In a wheel's two-stage reducer, this part collects the torque of three planets and hands it to the next sun. Positions start at its face toward the planets.
- Planets: at 16.8 mm radius, 120° apart, on overhung pins. A 0.5 mm washer lies between each planet and this face. The pins can be given any end that suits.
- Next sun: module 1, 12 teeth, 14.8 mm over the tips, shift +0.4. Its teeth run its full length, and it starts at 0.
- Bearing: 17 × 26 × 5 mm, from 5.5 to 10.5 mm, in a fixed wall whose face is at 5.5 mm.
- Housing bore around it: 66 mm.
- Torque 20 Nm, reversing; about 610 rpm at most.
- The sun should be able to centre itself between its own planets.
- 400 a year, greased for life.

The wall leaves 5.5 mm for everything that carries torque, so the carrier is a 5 mm disc of 42CrMo4, 48 mm across, with a short journal. It is turned, reamed and broached.

Three 7 mm holes take the pins. Each pin pushes with 20 / (3 × 0.0168) = 400 N, and 3.7 mm of metal remains outside its hole.

The sun's own teeth are pressed into a broached socket in the disc. On 12 flanks, 5 mm long and 1.6 mm high, 20 Nm gives about 30 MPa. The fit is a light one, 0.015 mm, so that it doesn't swell the bearing's seat.

Inside the journal the bore opens to 15 mm. The sun stands free there, and the broach passes through. One narrow bearing lets the carrier tilt slightly, so the sun can find its centre. A 19.5 mm shoulder keeps the disc 0.5 mm off the wall.

CAD program (build123d, mm):

```python
"""Carrier. Its face toward the planets, the brief's 0, is at z = -17.5, and the journal points toward +z."""

from collections import namedtuple
from math import acos, atan, cos, degrees, dist, pi, radians, sin, sqrt, tan
from build123d import *

Turned = namedtuple("Turned", "outside inside edge")
Gear = namedtuple("Gear", "module teeth shift backlash")
Bearing = namedtuple("Bearing", "bore outside width")
PRESSURE_ANGLE = 20
LIGHT_PRESS = 0.015  # onto a part that a spline drives, so that it doesn't swell the bearing seat beside it
THIN_JOURNAL_PRESS = 0.005  # onto the journal of a thin bearing with little load
MOUTH = 0.3  # chamfer of the turned edges


def tip_d(gear):
    return gear.module * (gear.teeth + 2 + 2 * gear.shift)


def centres(a, b):
    return a.module * (a.teeth + b.teeth) / 2


def polar(radius, angle):
    return radius * cos(radians(angle)), radius * sin(radians(angle))


def circle_of(radius, count, start=0):
    return [polar(radius, start + 360 * k / count) for k in range(count)]


SUN_1 = Gear(0.8, 12, 0.3, 0.04)
PLANET_1 = Gear(0.8, 30, -0.3, 0.04)
SUN_2 = Gear(1, 12, 0.4, 0.04)
PLANETS = 3
STAGE_1 = (-28, -18)
STAGE_2 = (-5, 19)
CARRIER_BEARING = Bearing(17, 26, 5)
WASHER_1, WASHER_2 = Bearing(8, 14, 0.5), Bearing(12, 26, 1)
WALL = (-12, STAGE_2[0] - WASHER_2.width)  # the fixed wall that holds the bearing
PIN_1_XY = circle_of(centres(SUN_1, PLANET_1), PLANETS)
PIN_1_TANG = 7
CARRIER_D, CARRIER_Z, CARRIER_SHOULDER_D = 48, (STAGE_1[1] + WASHER_1.width, -12.5), 19.5
CARRIER_RELIEF_D = 15  # the sun is gripped in the carrier's disc only, and stands free inside the journal
SPLINE_2_D = 11.5
CARRIER = Turned([(CARRIER_D, *CARRIER_Z), (CARRIER_SHOULDER_D, CARRIER_Z[1], WALL[0]), (CARRIER_BEARING.bore + THIN_JOURNAL_PRESS, WALL[0], WALL[1] - 1)],
                 [(SPLINE_2_D, *CARRIER_Z), (CARRIER_RELIEF_D, CARRIER_Z[1], WALL[1] - 1)], MOUTH)


def contour(shape):
    """The half section of a turned shape as (radius, z) corners, up the outside and down the bore, with its edges chamfered."""
    inside = shape.inside or [(0, shape.outside[0][1], shape.outside[-1][2])]
    sharp = [(d / 2, z) for d, *ends in shape.outside for z in ends] + [(d / 2, z) for d, *ends in inside for z in ends][::-1]
    corners = []
    for before, here, after in zip(sharp[-1:] + sharp, sharp, sharp[1:] + sharp[:1]):
        convex = (here[0] - before[0]) * (after[1] - here[1]) > (here[1] - before[1]) * (after[0] - here[0])
        size = min(shape.edge, 0.3 * dist(before, here), 0.3 * dist(here, after))
        if convex and here[0] > 0 and size > 0.1:
            corners += [tuple(h + (o - h) * size / dist(here, other) for h, o in zip(here, other)) for other in (before, after)]
        else:
            corners.append(here)
    return corners


def half_section(shape):
    with BuildSketch(Plane.XZ) as section:
        Polygon(*contour(shape), align=None)
    return section.sketch


def flank(gear, low, high):
    """(radius, half angle) up one involute flank, three points to an arc; under the base circle it runs radially."""
    alpha = radians(PRESSURE_ANGLE)
    base = gear.module * gear.teeth / 2 * cos(alpha)
    at_base = (pi / 2 + 2 * gear.shift * tan(alpha) - gear.backlash / gear.module) / gear.teeth + tan(alpha) - alpha
    first, last = (tan(acos(min(base / r, 1))) for r in (low, high))
    steps = 2 if gear.teeth > 60 else 4
    rolls = [first + (last - first) * (k / steps) ** 0.8 for k in range(steps + 1)]
    return [(base * sqrt(1 + roll**2), degrees(at_base - roll + atan(roll))) for roll in rolls]


def toothed(gear, low, high, start=0):
    """A disc with involute teeth from radius low to high; the first tooth points along the angle start."""
    side = flank(gear, low, high)
    foot, tip = side[0][1], side[-1][1]
    with BuildSketch() as tooth:
        with BuildLine():
            for way in (-1, 1):
                for k in range(0, len(side) - 1, 2):
                    ThreePointArc(*[polar(r, way * half) for r, half in side[k:k + 3]])
                Line(polar(low - gear.module, way * foot), polar(side[0][0], way * foot))
            ThreePointArc(polar(high, -tip), polar(high, 0), polar(high, tip))
            Line(polar(low - gear.module, -foot), polar(low - gear.module, foot))
        make_face()
    with BuildSketch() as disc:
        Circle(low)
        with PolarLocations(0, gear.teeth, start):
            add(tooth.sketch)
    return disc.sketch


def spline_form(sun, bore, press):
    """The broach of a socket for a sun's own teeth, which are a press fit on tips and flanks, as the arguments of toothed()."""
    return sun._replace(backlash=sun.backlash + press), bore / 2 - 0.05, tip_d(sun) / 2 - press, 0


SECOND_SOCKET = spline_form(SUN_2, SPLINE_2_D, LIGHT_PRESS)


def from_below(z, places):
    return Locations(*[Location((x, y, z), (180, 0, 0)) for x, y in places])


THROUGH = 200
BELOW = Pos(Z=-THROUGH / 2)

with BuildPart() as carrier:
    revolve(half_section(CARRIER), Axis.Z)
    with from_below(CARRIER_Z[0], PIN_1_XY):
        Hole(PIN_1_TANG / 2)
    extrude(BELOW * toothed(*SECOND_SOCKET), THROUGH, mode=Mode.SUBTRACT)

result = carrier.part
```
